We need the plate that carries two servos in a robot's leg, six a year, for left and right legs. Origin on the lift axis, x outward, z up.

Both servos stand square to the plate, ears flat against it, lead ends towards the body. Cases are up to 41 x 20.5 mm, with corners rounded to 1.8 mm. The shaft lies 10 mm from the lead end of a 40 mm case, on its centre line. Ear holes are 34 mm outward and 14 mm inward of the shaft, 5 mm either side of the line. A cable grommet 5 mm wide sticks out 1.5 mm at the lead end. Each servo is pushed through from one side and must come out again.

- Lift servo: shaft at (0, 0), case level.
- Knee servo: shaft at (36, -21), outer end raised 15 degrees.

The plate turns with the lift joint. On the body side, stay within 24 mm of the lift axis, and leave no sharp corners, as cables pass there. Stall torques are 1.5 N m at the lift and 0.64 N m at the knee.

The two cases nearly touch, so little plate is left round them. Each gets a window of 41.2 x 21 mm. The rails beside the windows are 2.5 mm wide, and the bridge between the windows is about 1.5 mm at its narrowest. At 1.5 N m, with ear screws 49 mm apart, each screw brings in 31 N. Plastic would be a poor risk in such sections, so the plate is 2 mm aluminium 5052, laser-cut, tumbled and painted.

A notch of 1.8 x 5.5 mm at the lead end of each window lets the grommet through. One 3.4 mm hole serves each ear, on opposite corners.

The outline follows the two servos. Its tail ends 19 mm behind the lift axis with 4 mm corner radii, so it sweeps 21.5 mm and has no sharp point for the cables. The plate is flat, so turned over it serves the other side.

CAD program (CadQuery, mm):

```python
"""Thigh plate. Carries the lift servo and, tilted under it, the knee servo; its origin is on the lift axis."""

from math import cos, radians, sin
import cadquery as cq

SHEET = 2.5
M3_CLEAR = 3.4
SERVO_L = 40
SERVO_AXIS = 10  # from the lead's end of the case
SERVO_MID = SERVO_L / 2 - SERVO_AXIS  # from the axis to the middle of the case
EAR_PITCH = (48, 10)
EAR_NEAR = EAR_PITCH[0] / 2 - SERVO_MID
EAR_FAR = EAR_PITCH[0] / 2 + SERVO_MID
EAR_SCREWS = [(EAR_FAR, EAR_PITCH[1] / 2), (-EAR_NEAR, -EAR_PITCH[1] / 2)]  # one in each ear, diagonally
LEAD_NOTCH = (1.8, 5.5)  # in a window, for the grommet
SEAT_L, SEAT_W = 41.2, 21  # window for a standard servo of any make, up to 41 x 20.5
SEAT_NEAR = SERVO_MID - SEAT_L / 2
KNEE_X, KNEE_DROP = 36, 21  # knee axis on the thigh
KNEE_TILT = 15  # knee servo against lift servo
CRADLE_CORNER = 2  # of the windows
THIGH_T = 2
THIGH_HALF = SEAT_W / 2 + SHEET  # servo's centre line to the plate's edge
THIGH_TAIL = 19
TAIL_CORNER = 4  # the lift servo's lead passes these corners
THIGH_TIP = 39


def by_knee(along, up):
    """A place on the thigh plate, measured from the knee axis along the knee servo."""
    tilt = radians(KNEE_TILT)
    return KNEE_X + along * cos(tilt) - up * sin(tilt), -KNEE_DROP + along * sin(tilt) + up * cos(tilt)


def knee_edge_at(along, height):
    """Where an edge square to the knee servo reaches that height."""
    return by_knee(along, (height - by_knee(along, 0)[1]) / cos(radians(KNEE_TILT)))


plate = (
    cq.Workplane("XZ")
    .polyline([
        (-THIGH_TAIL, THIGH_HALF), (-THIGH_TAIL, -THIGH_HALF),
        knee_edge_at(-THIGH_TAIL, -THIGH_HALF), by_knee(-THIGH_TAIL, -THIGH_HALF),
        by_knee(THIGH_TIP, -THIGH_HALF), knee_edge_at(THIGH_TIP, THIGH_HALF),
    ])
    .close()
    .extrude(THIGH_T / 2, both=True)
    .edges("|Y").edges("<X").fillet(TAIL_CORNER)
)

# window, lead notch and ear screws of one servo, about its axis
window = (
    cq.Workplane("XZ")
    .center(SERVO_MID, 0)
    .rect(SEAT_L, SEAT_W)
    .extrude(THIGH_T, both=True)
    .edges("|Y").fillet(CRADLE_CORNER)
)
notch = (
    cq.Workplane("XZ")
    .center(SEAT_NEAR, 0)
    .rect(2 * LEAD_NOTCH[0], LEAD_NOTCH[1])
    .extrude(THIGH_T, both=True)
    .edges("|Y").fillet(1)
)
screws = cq.Workplane("XZ").pushPoints(EAR_SCREWS).circle(M3_CLEAR / 2).extrude(THIGH_T, both=True)
seat = window.union(notch).union(screws)

knee_seat = seat.rotate((0, 0, 0), (0, -1, 0), KNEE_TILT).translate((KNEE_X, 0, -KNEE_DROP))

result = plate.cut(seat).cut(knee_seat)
```
